- Carries the left arm pad of a wheelchair on its arm rail.
- Datum: the rear M6 bolt hole through the rail, on the rail's axis; x forward, y outboard, z up.
- Rail: 22 mm tube, with a second bolt hole at x 233. The plate goes on its inboard side.
- Pad: a wooden board, 350 × 58 mm with its cover, centred over the rail from x −63 to 287. Its underside is at z 53, with lowering by 16 and 32 wanted. Two 4.2 mm wood screws enter from below at x −20 and 231, y 8; their heads are 3.5 mm high.
- Skirt guard: 2 mm plastic sheet against the plate's outboard side, on M5 screws at x 0 and 233, z −28. Its lower edge, at z −113, is 4 mm above the seat bars, which cross beneath it.
- Someone leaning puts 400 N anywhere on the pad.
- 10 a year.

The pad sits above the rail and the bolts pass through its side, so the part is an angle: a web against the tube and a flange over it. I fold it from 3 mm 5052, which bends without cracking.

The worst push is on the pad's outer edge, about 41 mm from the web: 17 N m. Shared along the 295 mm bend that is 38 MPa; near one end most of it passes through the web round one bolt, which needs a load test. The flange is 36 mm wide and reaches past the screws.

Each bolt has three 6.6 mm holes in the web, 16 mm apart, for the three heights. At the lowest the flange still stands 7 mm above the tube, so the pad's screw heads clear it.

The web runs on below the rail to hold the skirt guard. Its two 6.4 mm holes take clinch nuts, since 3 mm of aluminium is thin for an M5 thread. The lower corners are rounded 6 mm.

The guard must not come down with the plate, as there are only 4 mm under it: at the two lower heights it would run 12 and 28 mm into the seat bars. So I ask the guard's designer for two more pairs of 5.5 mm holes, 16 and 32 mm below the first. The plate's nuts come down to these holes, and the guard is screwed on again where it was. Without them, the plate can be lowered only with its guard off.

CAD program (CadQuery, mm):

```python
"""Left arm plate.

x points forward, y outboard, z up; the brief's datum lies at (87, 11, 163), and y = 0 is the web's outboard face.
"""

import cadquery as cq

CLEAR = {3: 3.4, 4: 4.5, 5: 5.5, 6: 6.6, 8: 9, 10: 10.5}
CLINCH = {4: (5.4, 7.9, 2), 5: (6.4, 8.7, 2)}  # hole, body across, body high
TUBE = 22
FRAME_Y = 222  # from the chair's middle to the rail's axis
ARM_Z = 163
ARM_HOLES = (87, 233, 320)
ARM_HEIGHTS = (0, 16, 32)
ARM_PLATE = (45, 340)
ARM_BOLTS = ARM_HOLES[::2]
ARM_T, ARM_LOW, ARM_TOP, ARM_FLANGE = 3, 122, 216, 36
SKIRT_SCREW_Z = 135
PAD_SCREW_IN = 22
PAD_SCREW_Y = FRAME_Y + 8

back, front = ARM_PLATE
pad_screws = [back + PAD_SCREW_IN, front - PAD_SCREW_IN]

# Bent sheet: the web stands against the inside of the arm rail; the flange carries the pad.
piece = (
    cq.Workplane("YZ", origin=(back, 0, 0))
    .moveTo(-ARM_T, ARM_LOW)
    .lineTo(-ARM_T, ARM_TOP - 2 * ARM_T)
    .threePointArc(
        (ARM_T - 2 * ARM_T * 0.5**0.5, ARM_TOP - 2 * ARM_T + 2 * ARM_T * 0.5**0.5),
        (ARM_T, ARM_TOP),
    )
    .lineTo(ARM_FLANGE - ARM_T, ARM_TOP)
    .lineTo(ARM_FLANGE - ARM_T, ARM_TOP - ARM_T)
    .lineTo(ARM_T, ARM_TOP - ARM_T)
    .threePointArc(
        (ARM_T - ARM_T * 0.5**0.5, ARM_TOP - 2 * ARM_T + ARM_T * 0.5**0.5),
        (0, ARM_TOP - 2 * ARM_T),
    )
    .lineTo(0, ARM_LOW)
    .close()
    .extrude(front - back)
    .edges("|Y").edges("<Z").fillet(6)
)

bolt_holes = (
    cq.Workplane("XZ")
    .pushPoints([(x, ARM_Z + drop) for x in ARM_BOLTS for drop in ARM_HEIGHTS])
    .circle(CLEAR[6] / 2)
    .extrude(ARM_T)
)
skirt_holes = (
    cq.Workplane("XZ")
    .pushPoints([(x, SKIRT_SCREW_Z) for x in ARM_BOLTS])
    .circle(CLINCH[5][0] / 2)
    .extrude(ARM_T)
)
pad_holes = (
    cq.Workplane("XY", origin=(0, 0, ARM_TOP - ARM_T))
    .pushPoints([(x, PAD_SCREW_Y - FRAME_Y + TUBE / 2) for x in pad_screws])
    .circle(CLEAR[4] / 2)
    .extrude(ARM_T)
)

result = piece.cut(bolt_holes).cut(skirt_holes).cut(pad_holes)
```
